We need a short axle that plugs two tubular connectors of a toy car together, end to end. The connectors have cross sockets, 4.8 mm over slots 1.85 mm wide, where one slot narrows to 1.73 mm at its inner corners. From the plane where the connectors meet, there is 8 mm of room in each direction. The same axle should also be able to turn in our round holes, which are 4.85 mm at their narrowest.

The worst load comes when the car drives the tip of its nose bar against furniture. That is 6 N, square to the axle and 23 mm from the meeting plane.

It is pushed in and pulled out by children, many times over. Four a car, 200,000 a year.

Round holes and cross sockets set the section. A cross 4.72 mm over its arms turns in the 4.85 mm hole with 0.13 mm of play. Arms of 1.8 mm pass the 1.85 mm slot and are gripped where the other narrows to 1.73.

The nose load bends the axle with 6 x 23 = 138 N mm. The section modulus, with the arms' tips rounded to the 4.72 mm circle, is 6.8 mm³, so the stress is 20 MPa. Acetal takes that with room to spare, and it stays slippery and tough through repeated assembly.

The axle is 15.8 mm long, 0.1 mm short of the room at each end, so it never holds the connectors apart. The ends are bevelled by 0.5 mm to find the socket.

For moulding, it lies lengthwise in the parting and fills from one end. The section is constant, so both halves of the axle fit alike.

The model, in CadQuery:

```python
"""Axle 2."""

import cadquery as cq

PITCH = 8
GAP = 0.1  # every piece ends this far inside its grid cell
AXLE_D = 4.72
AXLE_ARM = 1.8


def axle(x0, x1):
    plane = cq.Workplane("YZ", origin=(x0, 0, 0))
    cross = (
        plane.rect(AXLE_D + 1, AXLE_ARM)
        .extrude(x1 - x0)
        .union(plane.rect(AXLE_ARM, AXLE_D + 1).extrude(x1 - x0))
    )
    r, lead = AXLE_D / 2, 0.5
    envelope = (
        cq.Workplane("XY")
        .polyline([(x0, 0), (x1, 0), (x1, r - lead), (x1 - lead, r), (x0 + lead, r), (x0, r - lead)])
        .close()
        .revolve(360, (0, 0, 0), (1, 0, 0))
    )
    return cross.intersect(envelope, clean=True)


count = 2

result = axle(GAP - count * PITCH / 2, count * PITCH / 2 - GAP)
```
